A mobile fogger needs a tank for 16 litres of dilute hypochlorous acid or hydrogen peroxide. Datum: centre of its underside; x right, y ahead, z up, in mm.

- Room: 330 wide, from y = −123, where the rear face must lie, to 147.
- The lid's gasket, 208 × 214, seats at z = 334. Lid screws, M4: (±95, ±98), (±95, ±33), (±32, ±98). A tray, 164 × 124, goes in through the mouth.
- Rear face: two 40 mm air pipes at x = ±26.5, z = 295, each in a rubber seal for a 46 mm hole; a G1/2 outlet at x = 82, z = 30.
- Two straps, 20 wide, hold it down at x = ±118.
- Liquid must stay out of the air pipes at a tilt of 15 degrees.
- It stands on a flat floor. The liquid weighs 16 kg and slops as the robot drives.
- 300 a year.

The liquid attacks many metals and finds every seam, so the tank is one hollow piece of HDPE. Rotational moulding makes that without a joint, and its simple mould suits 300 a year. It asks for an even wall, here 4 mm, and round corners, 12 mm outside.

The body is 300 × 246 × 334 mm. Inside, 292 × 238 mm at a depth of 235 mm gives 16.3 litres, which leaves 16 after the waist, the corners and the fittings. At 15 degrees the surface climbs 119 × tan 15° = 32 mm at the rear wall; the air holes' lower edges lie 33 mm above it.

Large flat walls bulge, so a waist 5 mm deep runs round the tank near mid-height, with 45 degree flanks that release from the mould.

The 172 × 178 mm mouth passes the tray and leaves a land for the gasket. It is routed afterwards, as are the ports. Twelve 6 mm holes take sealed rivet nuts, since 4 mm of HDPE holds no thread.

The model, in CadQuery:

```python
"""Tank. 16 litres stand 235 mm deep, 33 mm under the air holes, which stay dry to a tilt of 15 degrees.
The origin lies 19 mm behind the middle of the underside."""

import math
import cadquery as cq


def tan(degrees):
    return math.tan(math.radians(degrees))


def four(x, y, about=(0, 0)):
    return [(about[0] + sx * x, about[1] + sy * y) for sy in (1, -1) for sx in (1, -1)]


RIVET_NUT_D = 6
ROUTER_R = 6
TANK, TANK_Y, TANK_Z, TANK_WALL, TANK_R = (300, 246, 334), 19, 364, 4, 12
WAIST_Z, WAIST_W, WAIST_DEPTH = 160, 16, 5
TANK_REAR = TANK_Y - TANK[1] / 2
TANK_MOUTH = (172, 178)
LID_SCREWS = four(95, 98, (0, TANK_Y)) + four(95, 33, (0, TANK_Y)) + four(32, 98, (0, TANK_Y))
AIR_XS = (26.5, -26.5)
AIR_Z = 659
AIR_SEAL_D = 46
G_HALF_HOLE = 21.5
OUTLET_X = 82
OUTLET_Z = TANK_Z + 30


def rounded_rect(w, l, r):
    return cq.Sketch().rect(w, l).vertices().fillet(r)


def tank_body(inset=0):
    """A waist stiffens its walls."""
    flat = WAIST_W / 2 + inset * tan(22.5)
    body = (
        cq.Workplane("XY", origin=(0, TANK_Y, TANK[2] / 2))
        .box(*[size - 2 * inset for size in TANK])
        .edges()
        .fillet(TANK_R - inset)
    )
    middle = cq.Workplane("XY", origin=(0, TANK_Y, WAIST_Z))
    band = middle.box(TANK[0], TANK[1], 2 * (flat + WAIST_DEPTH))
    sections = [
        rounded_rect(TANK[0] - 2 * sunk, TANK[1] - 2 * sunk, TANK_R - sunk).moved(cq.Location(cq.Vector(0, 0, z)))
        for z, sunk in (
            (-flat - WAIST_DEPTH, inset),
            (-flat, inset + WAIST_DEPTH),
            (flat, inset + WAIST_DEPTH),
            (flat + WAIST_DEPTH, inset),
        )
    ]
    waist = cq.Workplane("XY", origin=(0, TANK_Y, WAIST_Z)).placeSketch(*sections).loft(ruled=True)
    return body.cut(band).union(waist)


TANK_PORTS = [*[(x, AIR_Z - TANK_Z, AIR_SEAL_D) for x in AIR_XS], (OUTLET_X, OUTLET_Z - TANK_Z, G_HALF_HOLE)]

outside, inside = tank_body(), tank_body(TANK_WALL)
mouth = (
    cq.Workplane("XY", origin=(0, TANK_Y, TANK[2]))
    .placeSketch(rounded_rect(*TANK_MOUTH, ROUTER_R))
    .extrude(-TANK_WALL)
)
screws = (
    cq.Workplane("XY", origin=(0, 0, TANK[2]))
    .pushPoints(LID_SCREWS)
    .circle(RIVET_NUT_D / 2)
    .extrude(-TANK_WALL)
)
tank = outside.cut(inside).cut(mouth).cut(screws)
for x, z, d in TANK_PORTS:
    tank = tank.cut(cq.Workplane("XZ", origin=(x, TANK_REAR, z)).circle(d / 2).extrude(-TANK_WALL))

result = tank
```
